Eight screw heads on the back of a 400 V circuit breaker are live, and this part must insulate them from the earthed metal panel behind. Measured from the centre of the back, the heads, 5.6 mm across, lie at x = -25, 0 and 25 mm on the lines y = 32 and y = -34 mm, with two more at x = 0, y = 0.3 and 8.3 mm; they end 0.8 mm short of the panel, and the free flat area is 70 x 97 mm. Centred in that area, a recess 67.4 x 88.4 mm and 0.6 mm deep, with corners of 3 mm radius, takes the part. It must withstand a 6 kV impulse with at least 5.5 mm from any head to the part's edge, stay in place at 120 °C, and be fitted by hand after the screws are tight, 200,000 times a year.

With only 0.8 mm between heads and panel, a moulded lid has no room, so the part is a sheet: aramid paper 0.5 mm thick. It keeps its strength at 120 °C. Adhesive on one side holds it, so it needs no holes, and a hole would open a path to the panel.

One rectangle covers all eight heads. At 67 mm wide its edge lies 33.5 mm from the centre, while the outermost heads end at 27.8 mm; that leaves 5.7 mm, just over the 5.5 mm asked. The recess lets the sheet shift 0.2 mm to either side, which leaves 5.5 mm and nothing to spare, so the die must cut it no narrower than 67 mm. At 88 mm long it leaves 7.2 mm beyond the lower heads and more above. Both sizes stay inside the free area and fit the recess, and at 0.5 mm thick the sheet lies 0.1 mm below the back, less the adhesive.

The outline is die cut in one stroke. Corners of 3 mm radius are less apt to lift than sharp ones. The plate is symmetric, so either end can go at the top. The 6 kV impulse and the adhesive's hold at 120 °C remain to be tested.

CAD program (CadQuery, mm):

```python
"""Back plate."""

import cadquery as cq

BACK_W, BACK_L, BACK_T = 67, 88, 0.5

result = (
    cq.Workplane("XY")
    .rect(BACK_W, BACK_L)
    .extrude(BACK_T)
    .edges("|Z")
    .fillet(3)
)
```
